Each side of an egg slicer's hinge needs a pivot that joins three plastic parts and stays in place for good, through daily use and 70 °C washes; that makes 200,000 a year. It enters from outside through a 4.6 mm recess more than 2 mm deep, whose floor is the datum: a 3.1 mm bore in the top frame runs from 0 to 6.8 mm, 3.15 mm bores in two parts that must turn freely lie between 6.9 and 13.1 mm, and a last 3.1 mm bore, again in the top frame, runs from 13.25 to 16.25 mm. Across the pivot the load is about 9 N, half of the hinge's share when a 20 N push meets 37 N from the egg.

Strength hardly matters here: 9 N on a 3 mm shank is 9 / 7.07 = 1.3 MPa of shear. The bores and the grip decide the shape.

The pin is 304 wire, cold-headed and pointed in one blow. Its 3 mm shank leaves 0.15 mm of play in the turning parts. At 16.5 mm long it passes through the last bore, and the 1 mm long pointed tip finds the bores during pressing.

Under the head a rolled knurl, 3.3 mm over its crests and 5 mm long, bites 0.1 mm a side into the first bore. The pin therefore turns with the top frame and is held against working out. The head, 4.3 mm across and 1 mm high, stops on the recess's floor, which sets the depth, and stays below the outer face.

The model, in FreeCAD:

```python
"""Hinge pin. Headed and pointed; the knurl under the head bites in the knuckle, and is drawn plain"""

import FreeCAD as App
import Part
from FreeCAD import Vector

PIN_D, PIN_L, PIN_TIP, HEAD_D, HEAD_H = 3, 16.5, 1, 4.3, 1   # the head stops the pin on the recess's floor
KNURL_D = 3.3
KNURL_L = 5


def turned(*points):
    """A section of (radius, height) points, revolved about the pin's axis."""
    section = [Vector(r, 0, z) for r, z in points]
    face = Part.Face(Part.makePolygon(section + section[:1]))
    return face.revolve(Vector(0, 0, 0), Vector(0, 0, 1), 360)


def pin_profile():
    """Radius and height, from the tip up; the head bears at z = 0."""
    r, knurl = PIN_D / 2, KNURL_D / 2
    return [(0, -PIN_L), (r - PIN_TIP / 2, -PIN_L), (r, PIN_TIP - PIN_L), (r, -KNURL_L - 0.3), (knurl, -KNURL_L), (knurl, 0),
            (HEAD_D / 2, 0), (HEAD_D / 2, HEAD_H - 0.3), (HEAD_D / 2 - 0.3, HEAD_H), (0, HEAD_H)]


result = turned(*pin_profile())
Part.show(result)
```
